Two jaws of a gripper are kept centred by a pinion between them, and each jaw's slide carries one of these toothed bars. The pinion has module 2, 20 teeth and a 20 mm pitch radius. Its teeth lie 4 to 26 mm above the slide's top. Along the travel, from the pinion's axis, the slide reaches from 50 to 140 mm with the jaws open, and moves 40 mm toward the axis to close. The opposite slide, equally high, then comes under this part's free end. Sideways, a guide block begins 40 mm from the axis. The ceiling is 45 mm above the slide. One cylinder's whole force, 3,016 N, may pass through the teeth. 48 a year.

The bar has to reach past the pinion from a slide that ends 50 mm short of it, and pass over the other slide. It is 156 mm long, from 18 mm beyond the axis to 138 mm, and stands on 1.6 mm washers. These give the gap over the opposite slide.

Bright C45 bar, 20 × 25 mm, is sawn and its teeth are cut; blackening keeps rust off. The 25 mm height covers the pinion's full 22 mm face. The 20 mm depth ends 38 mm from the axis, 2 mm short of the guide block.

Twelve tooth gaps cover the 40 mm stroke with some over at each end. If one tooth takes everything, its root sees about 3,016 / (22 × 2 × 0.48) = 143 MPa, which C45 bears without hardening.

Three holes for M8 screws, 28 mm apart, lie over the slide and clear of the teeth.

The part in OpenSCAD (millimetres):

```openscad
// Sync rack. The pitch line is y = 0, 20 mm from the pinion's axis; the underside is z = 0, 1.6 mm above the slide's top.

$fn = 96;
eps = 0.01;

CLEAR_M8 = 9;  // clearance hole, ISO 273 medium
SYNC = [2, 20];  // module, teeth of the pinion that keeps the jaws centred; it bears one cylinder's whole force
SYNC_R = SYNC[0] * SYNC[1] / 2;
SYNC_RACK = [20, 25];
SYNC_RACK_ENDS = [-18, 138];  // x with the jaws open
SYNC_GAPS = [-2:9];
SYNC_SCREWS = [70, 98, 126];  // M8
SYNC_RACK_Y = SYNC_R - SYNC[0] + SYNC_RACK[0] / 2;

// Holes down from the z = 0 face.
module drill(spots, d, depth) {
    for (p = spots)
        translate([p[0], p[1], -depth - eps])
            cylinder(d = d, h = depth + 2 * eps);
}

// The corners of a rack's tooth gap at x; the pitch line is y = 0 and the teeth point to -y.
function tooth_gap(m, x) =
    let (
        slope = tan(20),
        half = PI * m / 4,
        mouth = half + m * slope,
        floor_half = half - 1.25 * m * slope
    )
    [[x - mouth, -m], [x - floor_half, 1.25 * m], [x + floor_half, 1.25 * m], [x + mouth, -m]];

m = SYNC[0];
start = SYNC_RACK_ENDS[0];
end = SYNC_RACK_ENDS[1];
wide = SYNC_RACK[0];
high = SYNC_RACK[1];
gaps = [for (k = SYNC_GAPS) each tooth_gap(m, k * PI * m)];

difference() {
    linear_extrude(height = high)
        polygon(concat(
            [[start, -m]],
            gaps,
            [[end, -m], [end, wide - m], [start, wide - m]]
        ));
    translate([0, 0, high])
        drill([for (x = SYNC_SCREWS) [x, SYNC_RACK_Y - SYNC_R]], CLEAR_M8, high);
}
```
